Three of these carry the hot exhaust of a dry vacuum pump through a stack of cooling fins, from a lower header to an upper one. At 2,000 pumps, that makes 6,000 a year.

- Each end enters a 22.2 mm socket. The socket floors are 188 mm apart, fixed to the pump's frame, and have 20 mm holes for the air.
- An O-ring in each socket seals on the outside of the part, 6 mm from the floor. It is 2.5 mm thick and lies in a 26 mm groove, so it is 21 mm inside before the part goes in.
- The fins are copper, with 22.1 mm holes, and are soldered on over the middle 156 mm.
- Exhaust air: up to about 170 °C inside and 20 kPa above atmosphere. Cooling air from the room blows across.
- The part heats up faster than the frame and must not jam between the headers.
- It is pushed into the O-rings by hand and must not cut them.

Copper solders readily to the copper fins and conducts the heat out to them. The tube is cut from 22 × 1 mm stock, so only its ends need work.

A 22 mm outside in the 26 mm groove leaves 2 mm for the 2.5 mm O-ring, a squeeze of 20%. The 1 mm wall has almost nothing to hold: 0.02 × 10/1 = 0.2 MPa.

The length is 187.2 mm, 0.8 mm less than the distance between the socket floors. From 20 to 170 °C the tube grows by 187 × 0.000017 × 150 = 0.48 mm, so it stays free even if the frame is still cold.

Both ends are turned to a taper, 2 mm long, down to 20.8 mm. That is just under the O-ring's 21 mm, so the end enters the ring before it starts to spread it. The taper stops well short of the O-ring's place, which therefore seals on the full diameter.

The part in OpenSCAD (millimetres):

```openscad
// Cooler tube.

$fn = 96;

COOLER_H = 240;
TUBE_D = 22;
TUBE_WALL = 1;
TUBE_SEAT = 26;
TUBE_LEAD = [0.6, 2];
TUBE_FLOAT = 0.4;
TUBE_L = COOLER_H - 2 * (TUBE_SEAT + TUBE_FLOAT);

r = TUBE_D / 2;
taper = TUBE_LEAD[0];
lead = TUBE_LEAD[1];

rotate_extrude()
    polygon([
        [r - TUBE_WALL, 0],
        [r - taper, 0],
        [r, lead],
        [r, TUBE_L - lead],
        [r - taper, TUBE_L],
        [r - TUBE_WALL, TUBE_L]
    ]);
```
